- Keeps rain out of the small room that holds a robot mower's display board.
- Coordinates in mm from the ground under the rear axle's middle: x across, y rearward, z up.
- Below: the chassis lid, flat at z 230. Just ahead of the console two bosses, 10 across and 3 high, stand on it at x ±8, y −244.
- Above: the rim of the control console at z 231.4. Hard bosses at four screws fix this gap.
- The rim is 2.2 wide. Its middle runs along y −235.4 in front; the sides go from x ±43.4 at y −231 to x ±48.9 at y −149.4. There a cross wall, about 2 wide, closes the ring.
- Behind the cross wall lies a room that gets wet.
- The console is taken off for repair.
- One per mower, 50,000 a year.

The gap is fixed at 1.4 mm and both faces are mouldings, so the seal must be soft enough to follow their warp without lifting the console. I take closed-cell foam 2 mm thick; it is squeezed by 30 %.

It is cut as one closed ring, since a strip would leave a joint at some corner. A steel-rule die is enough for a flat part in foam.

The band is 5 mm wide all round and centred on the console's rim and cross wall. That leaves about 1.4 mm on each side of the 2.2 mm rim, for errors in sticking it on. Toward the front only 1 mm of this can be used: the band ends at y −238, and the lid's two bosses begin at y −239. It has an adhesive face and is fixed to the console, so it comes off with it and the lid stays clean.

The model, in FreeCAD:

```python
"""Console gasket, before it is squeezed. x and y are the mower's; z 0 is the top of the lid, 230 above the ground."""

import math
import FreeCAD as App
import Part
from FreeCAD import Vector

FOAM_T = 2
PARTITION_Y = -149.4


def both(half):
    """The corners of a symmetric outline, from those of its +x half."""
    return [*half, *((-x, *rest) for x, *rest in reversed(half))]


def outline(corners):
    """A polygon (counter-clockwise) with corners rounded to the radius of their own third number."""
    n, points = len(corners), [Vector(x, y, 0) for x, y, radius in corners]
    ways = [(points[(k + 1) % n] - points[k]).normalize() for k in range(n)]
    arcs = []
    for k, p in enumerate(points):
        a, b, radius = ways[k - 1], ways[k], corners[k][2]
        half = a.getAngle(b) / 2
        setback = radius * math.tan(half)
        arcs.append([p - a * setback, p + (b - a).normalize() * (radius * (1 / math.cos(half) - 1)), p + b * setback])
    edges = []
    for k, arc in enumerate(arcs):
        edges.append(Part.Arc(*arc).toShape())
        edges.append(Part.LineSegment(arc[-1], arcs[(k + 1) % n][0]).toShape())
    return Part.Wire(edges)


CONSOLE_GASKET = [both([(45.5, -238, 14), (51.6, PARTITION_Y + 2.5, 3)]), both([(40.8, -233, 9), (46.2, PARTITION_Y - 2.5, 1)])]  # outside and inside

outside, inside = [Part.Face(outline(corners)).extrude(Vector(0, 0, FOAM_T)) for corners in CONSOLE_GASKET]
gasket = outside.cut(inside)

result = gasket
Part.show(result)
```
